Between a planetary reducer and its servo motor sits this casing, 3,000 a year, which a fitter must be able to part from the motor without opening the gears. From the reducer's joint face (52 mm square, four M5 threads on a 60 mm circle) it takes a ring gear 46 mm across that stands out 2.5 mm, a floating 6803 bearing (26 x 5) from 2.8 mm and a 6902 (28 x 7) from 10 mm, held by a 28 x 1.2 circlip behind it; a 28 mm clamp hub turns from 24 to 36 mm, with screws at 30 mm that need a key from the side. At 48 mm comes the motor, 60 mm square, with a 50 h7 pilot 3 mm high and four 4.5 mm holes on a 70 mm circle; it weighs 0.9 kg and reacts with 1.9 N m, and the 6803 adds up to 540 N.

The shape is two flanges on a hollow neck, which suits die casting: the die parts along the axis and a slide forms each end. A380 gives light walls; the neck is 47.5 mm outside and 42.5 mm inside at its mouth. The bearing seats, the ring's recess and the motor's 50 H7 recess are turned.

The joint's M5 screws sit behind the front flange, where the rear flange hides them. Four 5 mm holes at 29.5 mm radius let a straight ball-end key through and are plugged afterwards. They come within 1 mm of the motor screws' M4 threads, the price of keeping the flange at 60 mm.

A boss with an 11 mm port stands over the clamp screws, so the motor comes off while the gear joint stays closed. Cored pockets keep the flanges' corners thin. The 6803's seat is 0.3 mm longer than the bearing, which lets it float.

The model, in CadQuery:

```python
"""Adapter. Z = 0 is the reducer's joint face; a station is a distance along Z from the motor's face, so the joint lies at -48."""

from math import cos, radians, sin, tan
import cadquery as cq

DRAFT = 1
CORE_DRAFT = 2
STOCK = 0.5  # on cast faces that are machined
LEAD_IN = 0.4
DIAGONALS = (45, 135, 225, 315)
CLEARANCE = {2: 2.4, 3: 3.4, 4: 4.5, 5: 5.5}
CARRIER_BEARING = (17, 26, 5)
INPUT_BEARING = (15, 28, 7)
ADAPTER_CLIP = (29.4, 1.2, 1.3)
GEAR_JOINT = -48
GEAR_SQUARE = 52
GEAR_CORNER = 3
GEAR_BOLT_R = 30
PILOT_D = 50
JOINT_POCKETS = (27, 11.5, 4.2, 7)
FLANGE_POCKETS = (29, 14.5, 5.4, 8)
CARRIER_BEARING_AT = -45.2
INPUT_BEARING_AT = -38
LAND_D = 24
RING_D = 46
HUB_HEAD = -24
HUB_REAR = -12
ADAPTER_L = -GEAR_JOINT
ADAPTER_FRONT_T, ADAPTER_REAR_T, NECK_D, ADAPTER_EDGE = 9, 10, 47.5, 1
PORT_AT, PORT_BOSS_D, PARTING_SEAM = (HUB_HEAD + HUB_REAR) / 2, 16, 0.2
PORT_D, PORT_SEAT, RECESS_DEPTH, CHAMBER_D, CHAMBER_MOUTH = 11, (13.2, 1.2), 4, 42.5, -7.5
INPUT_BOSS_D, INPUT_BOSS_END, CHAMBER_FLOOR = 33.6, -27.4, -42
KEY_HOLE, KEY_HOLE_R = 5, 29.5  # a straight ball-end key reaches the adapter's screws through its rear flange; plugged afterwards
FLANGE_LEAD = (2.8, 7)  # cored for the motor's screws
FLANGE = 60
FLANGE_CORNER_D = 80
FLANGE_BOLT_R = 35


def polar(r, angle):
    return r * cos(radians(angle)), r * sin(radians(angle))


def lean(depth, angle=DRAFT):
    """How far a drafted wall moves over that depth."""
    return depth * tan(radians(angle))


def profile(origin, *corners):
    """Corners (diameter, station, break) as (radius, z, break) of a piece whose origin lies at that station."""
    return [(d / 2, station - origin, size[0] if size else 0) for d, station, *size in corners]


def outline(corners):
    """A sketch through corners; each is broken by its third number: a chamfer, or a radius if it is negative."""
    points = [corner[:2] for corner in corners]
    sketch = cq.Sketch().polygon([*points, points[0]])
    for u, v, size in corners:
        if size:
            corner = sketch.vertices(cq.selectors.NearestToPointSelector((u, v, 0)))
            sketch = (corner.chamfer(size) if size > 0 else corner.fillet(-size)).reset()
    return sketch


def within(contour):
    """The half section between a turned contour and the axis."""
    (r0, z0, _), (r1, z1, _) = contour[0], contour[-1]
    return outline([(0, z0, 0)] * (r0 > 0) + contour + [(0, z1, 0)] * (r1 > 0))


def beyond(contour, way):
    """The half section that a bore with its end face takes away; the tool comes from way (1 or -1) along Z."""
    r, z, _ = contour[0]
    return within([(r, z + 2 * way, 0)] + contour)


def band(inner_d, outer_d, z, height):
    """The half section of a plain ring."""
    return outline([(inner_d / 2, z, 0), (outer_d / 2, z, 0), (outer_d / 2, z + height, 0), (inner_d / 2, z + height, 0)])


def turned(section):
    """A half section turned about Z."""
    return cq.Workplane("XZ").placeSketch(section).revolve(360, (0, 0, 0), (0, 1, 0))


def cable_side(distance):
    """The plane square to -Y at that distance from the axis; its x is the piece's X and its y the piece's Z."""
    return cq.Workplane("XZ", origin=(0, -distance, 0))


def cored(contour):
    """The core of a cast bore: steps (diameter, from, to) as the tool enters, each with stock and draft."""
    corners = []
    for d, mouth, floor in contour:
        corners += [(d - 2 * STOCK, mouth), (d - 2 * STOCK - 2 * lean(abs(floor - mouth), CORE_DRAFT), floor, -0.4)]
    return corners[:-1] + [corners[-1][:2]]


def core_pin(d, depth):
    """The room that a core pin leaves from z = 0 down."""
    return turned(within([(d / 2, 0, 0), (d / 2 - lean(depth, CORE_DRAFT), -depth, -0.8), (0, -depth, 0)])).val()


def pocket_places(pockets):
    return [polar(pockets[0], a + side * pockets[1]) for a in DIAGONALS for side in (-1, 1)]


INPUT_BEARING_END = INPUT_BEARING_AT + INPUT_BEARING[2]
CARRIER_SEAT_END = CARRIER_BEARING_AT + CARRIER_BEARING[2] + 0.3  # the bearing floats
ADAPTER_FRONT_BORE = profile(
    GEAR_JOINT,
    (FLANGE_CORNER_D, GEAR_JOINT), (RING_D, GEAR_JOINT, 0.3), (RING_D, CARRIER_BEARING_AT),  # joint face, recess for the ring gear
    (CARRIER_BEARING[1], CARRIER_BEARING_AT, LEAD_IN), (CARRIER_BEARING[1], CARRIER_SEAT_END),  # seat of a 6803
    (LAND_D, CARRIER_SEAT_END), (LAND_D, INPUT_BEARING_AT + 1))
MOTOR_RECESS = profile(GEAR_JOINT, (FLANGE_CORNER_D + 2, 0), (PILOT_D, 0, LEAD_IN), (PILOT_D, -RECESS_DEPTH), (PILOT_D - 3, -RECESS_DEPTH))
INPUT_SEAT = profile(GEAR_JOINT, (INPUT_BEARING[1] + 2 * LEAD_IN, INPUT_BOSS_END), (INPUT_BEARING[1], INPUT_BOSS_END - LEAD_IN),
                     (INPUT_BEARING[1], INPUT_BEARING_AT), (LAND_D - 2, INPUT_BEARING_AT))
SCREW_FACE_D, SCREW_FACE_W = NECK_D + 0.3, 3
CHAMBER_FLOOR_D = CHAMBER_D - 2 * lean(CHAMBER_MOUTH - CHAMBER_FLOOR, 1.6 * DRAFT)


def parted_square(side, corner=0):
    """A square flange of a die that parts at y = 0: its sides at +-X lean in from there."""
    h, x = side / 2, side / 2 - lean(side / 2)
    return outline([(h, 0, 0), (x, h, -corner), (-x, h, -corner), (-h, 0, 0), (-x, -h, -corner), (x, -h, -corner)])


def adapter_casting():
    """Z = 0 is the face toward the gear housing. The die parts at y = 0; two slides form the ends."""
    z = lambda station: station - GEAR_JOINT
    neck_start, neck_end, slope = ADAPTER_FRONT_T + STOCK, ADAPTER_L - ADAPTER_REAR_T, lean(FLANGE)
    rear_flange = (
        cq.Workplane("XY", origin=(0, 0, ADAPTER_L + STOCK))
        .placeSketch(parted_square(FLANGE).circle(FLANGE_CORNER_D / 2, mode="i"))
        .extrude(-(ADAPTER_REAR_T + STOCK + 1))
    )
    front_flange = (
        cq.Workplane("XY", origin=(0, 0, -STOCK))
        .placeSketch(parted_square(GEAR_SQUARE, GEAR_CORNER))
        .extrude(neck_start + STOCK + 1)
    )
    # Draft on the flanges' inner faces
    gap = [(0, neck_start + STOCK, 0), (FLANGE, neck_start + STOCK - slope, 0), (FLANGE, neck_end + slope, 0),
           (0, neck_end, 0), (-FLANGE, neck_end + slope, 0), (-FLANGE, neck_start + STOCK - slope, 0)]
    die_half = cq.Workplane("XY", origin=(0, -FLANGE / 2, ADAPTER_L / 2)).box(2 * FLANGE, FLANGE, 2 * FLANGE)
    casting = (
        rear_flange.union(front_flange)
        .cut(cq.Workplane("YZ").placeSketch(outline(gap)).extrude(FLANGE, both=True))
        .intersect(die_half)
        .faces(cq.selectors.BoxSelector((-FLANGE, -FLANGE, neck_end), (FLANGE, FLANGE, neck_end + slope)))
        .edges("not >Y")
        .fillet(ADAPTER_EDGE)
        .mirror("XZ", union=True)
    )
    neck = [(NECK_D / 2 + 1.5, neck_start - 0.3, 0), (NECK_D / 2, neck_start + 1.2, -1),
            (NECK_D / 2, neck_end - 0.6, -1), (NECK_D / 2 + 1.5, neck_end + 0.9, 0)]
    casting = casting.union(turned(within(neck)))
    # The die's seam runs along the neck
    seam = (
        cq.Workplane("XY", origin=(0, 0, ADAPTER_FRONT_T + SCREW_FACE_W + 0.5))
        .polarArray(NECK_D / 2 - PARTING_SEAM, 0, 360, 2)
        .polygon(4, 4 * PARTING_SEAM)
        .extrude(neck_end - ADAPTER_FRONT_T - SCREW_FACE_W)
    )
    casting = casting.union(seam)
    # Boss of the clamp port
    port_depth = (FLANGE - CHAMBER_D) / 2 + 2
    sections = []
    for depth in (0, port_depth):
        growth = lean(depth, CORE_DRAFT)
        r, top = PORT_BOSS_D / 2 + growth, neck_end + 3 + growth
        sections.append(
            cable_side(FLANGE / 2 - depth)
            .moveTo(-r, top)
            .lineTo(-r, z(PORT_AT))
            .threePointArc((0, z(PORT_AT) - r), (r, z(PORT_AT)))
            .lineTo(r, top)
            .close()
            .val()
        )
    boss = cq.Workplane(obj=cq.Solid.makeLoft(sections, True)).faces("<Y").edges("not >Z").fillet(ADAPTER_EDGE)
    casting = casting.union(boss)
    from_rear = [*cored([(PILOT_D, STOCK, CHAMBER_MOUTH)]), (CHAMBER_D, CHAMBER_MOUTH), (CHAMBER_FLOOR_D, CHAMBER_FLOOR, -1),
                 (INPUT_BOSS_D + 1.1, CHAMBER_FLOOR, -1), (INPUT_BOSS_D, INPUT_BOSS_END, -0.8),
                 *cored([(INPUT_BEARING[1], INPUT_BOSS_END, INPUT_BEARING_AT + STOCK)])]
    from_front = cored([(RING_D, GEAR_JOINT - STOCK, CARRIER_BEARING_AT - STOCK),
                        (CARRIER_BEARING[1], CARRIER_BEARING_AT - STOCK, CARRIER_SEAT_END - STOCK),
                        (LAND_D, CARRIER_SEAT_END - STOCK, INPUT_BEARING_AT + STOCK)])
    casting = casting.cut(turned(within(profile(GEAR_JOINT, *from_rear, *from_front[::-1]))))
    # Pockets and the leads of the screw holes keep the flanges' corners thin
    joint_face = cq.Workplane(cq.Plane((0, 0, -STOCK), (1, 0, 0), (0, 0, -1)))
    motor_face = cq.Workplane("XY", origin=(0, 0, ADAPTER_L + STOCK))
    for places, pin in (
        (joint_face.pushPoints(pocket_places(JOINT_POCKETS)), core_pin(*JOINT_POCKETS[2:])),
        (joint_face.polarArray(GEAR_BOLT_R, 45, 360, 4), core_pin(CLEARANCE[5] - STOCK, 8)),
        (motor_face.pushPoints(pocket_places(FLANGE_POCKETS)), core_pin(*FLANGE_POCKETS[2:])),
        (motor_face.polarArray(KEY_HOLE_R, 45, 360, 4), core_pin(KEY_HOLE - STOCK, 8)),
        (motor_face.polarArray(FLANGE_BOLT_R, 45, 360, 4), core_pin(*FLANGE_LEAD)),
    ):
        casting = casting.cut(places.eachpoint(lambda loc: pin.moved(loc), True))
    # The port, and the seat of its plug's flange
    for d, depth in ((PORT_D, port_depth), PORT_SEAT):
        core = cq.Solid.makeCone(d / 2, d / 2 - lean(depth, CORE_DRAFT), depth,
                                 cq.Vector(0, -FLANGE / 2, z(PORT_AT)), cq.Vector(0, 1, 0))
        casting = casting.cut(cq.Workplane(obj=core))
    return casting


adapter = (
    adapter_casting()
    .cut(turned(beyond(ADAPTER_FRONT_BORE, -1)))
    .cut(turned(beyond(MOTOR_RECESS, 1)))
    .cut(turned(beyond(INPUT_SEAT, 1)))
    .cut(turned(band(0, ADAPTER_CLIP[0], INPUT_BEARING_END - GEAR_JOINT, ADAPTER_CLIP[2])))
    .cut(turned(band(SCREW_FACE_D, FLANGE_CORNER_D, ADAPTER_FRONT_T, SCREW_FACE_W)))
)
for top, bolt_r, d, depth in (
    (ADAPTER_FRONT_T, GEAR_BOLT_R, CLEARANCE[5], ADAPTER_FRONT_T),
    (ADAPTER_L, FLANGE_BOLT_R, 4, ADAPTER_REAR_T),
    (ADAPTER_L, KEY_HOLE_R, KEY_HOLE, ADAPTER_REAR_T),
):
    holes = (
        cq.Workplane("XY", origin=(0, 0, top))
        .polarArray(bolt_r, 45, 360, 4)
        .circle(d / 2)
        .extrude(-depth)
    )
    adapter = adapter.cut(holes)

result = adapter
```
